- Joins a mower blade to the engine's crankshaft.
- Datum: the blade's upper face, z up.
- Crankshaft: 25 mm, with an 8 × 7 mm key; its end is at z 3.2. A belt pulley on the same shaft and key has its lower face at z 53.2.
- A central M10 bolt pulls blade, this part and pulley up against a shoulder.
- Blade: 60 mm wide, 4.76 mm thick, with two 9 mm holes 64 mm apart for M8 × 16 drive bolts from below.
- A fixed guard surrounds the shaft from z 41.6 to 43.5, with a 50 mm hole.
- 14 N m peak at 3,300 rpm, and knocks from stones.
- Wet grass. 800 a year.

The blade must run true, so its seat and the bore are turned in one chucking. C45 bar suits the threads and the keyway.

The length of 53.24 mm fills the space from pulley to blade, so the central bolt clamps the whole stack. As the shaft ends 3.2 mm inside, the blade can't land on it.

A flange of 88 × 10 mm supports the blade and takes two M8 threads. At 14 N m each drive bolt carries 14 / 0.064 = 219 N. Above the flange the body is 44 mm across and clears the guard by 3 mm.

The keyway goes right through, so it can be broached. The bore has a lead-in only at the top, where the shaft enters.

The part in CadQuery (millimetres):

```python
"""Blade adapter. Origin on the blade's seat."""

import cadquery as cq

HEAVY = 4.76
KEY_PLAY = 0.06
LEAD_IN = 0.8
EDGE_BREAK = 0.5
CUT_HEIGHT = 118
BLADE_BOLTS = 64
CRANK_D = 25
CRANK_KEY = 8
CRANK_KEYWAY = 15.8
CRANK_SHOULDER = 204
PULLEY_WIDTH = 28
ADAPTER_D, ADAPTER_FLANGE, ADAPTER_FLANGE_THICK = 44, 88, 10
ADAPTER_LENGTH = CRANK_SHOULDER - PULLEY_WIDTH - CUT_HEIGHT - HEAVY


def turned(outline):
    """A body of revolution about z, from (radius, z) corners."""
    return cq.Workplane("XZ").polyline(outline).close().revolve(360, (0, 0, 0), (0, 1, 0))


def key_slot(key, depth, length):
    return cq.Workplane("XY").box(depth, key + KEY_PLAY, length, centered=(False, True, False))


bore, r, flange = CRANK_D / 2, ADAPTER_D / 2, ADAPTER_FLANGE / 2
result = (
    turned([
        (bore, 0),
        (flange - EDGE_BREAK, 0),
        (flange, EDGE_BREAK),
        (flange, ADAPTER_FLANGE_THICK - EDGE_BREAK),
        (flange - EDGE_BREAK, ADAPTER_FLANGE_THICK),
        (r + 2, ADAPTER_FLANGE_THICK),
        (r, ADAPTER_FLANGE_THICK + 2),
        (r, ADAPTER_LENGTH - EDGE_BREAK),
        (r - EDGE_BREAK, ADAPTER_LENGTH),
        (bore + LEAD_IN, ADAPTER_LENGTH),
        (bore, ADAPTER_LENGTH - LEAD_IN),
    ])
    .cut(key_slot(CRANK_KEY, CRANK_KEYWAY, ADAPTER_LENGTH))
    .faces("<Z")
    .workplane(origin=(0, 0, 0))
    .pushPoints([(0, -BLADE_BOLTS / 2), (0, BLADE_BOLTS / 2)])
    .hole(8)  # tapped M8
)
```
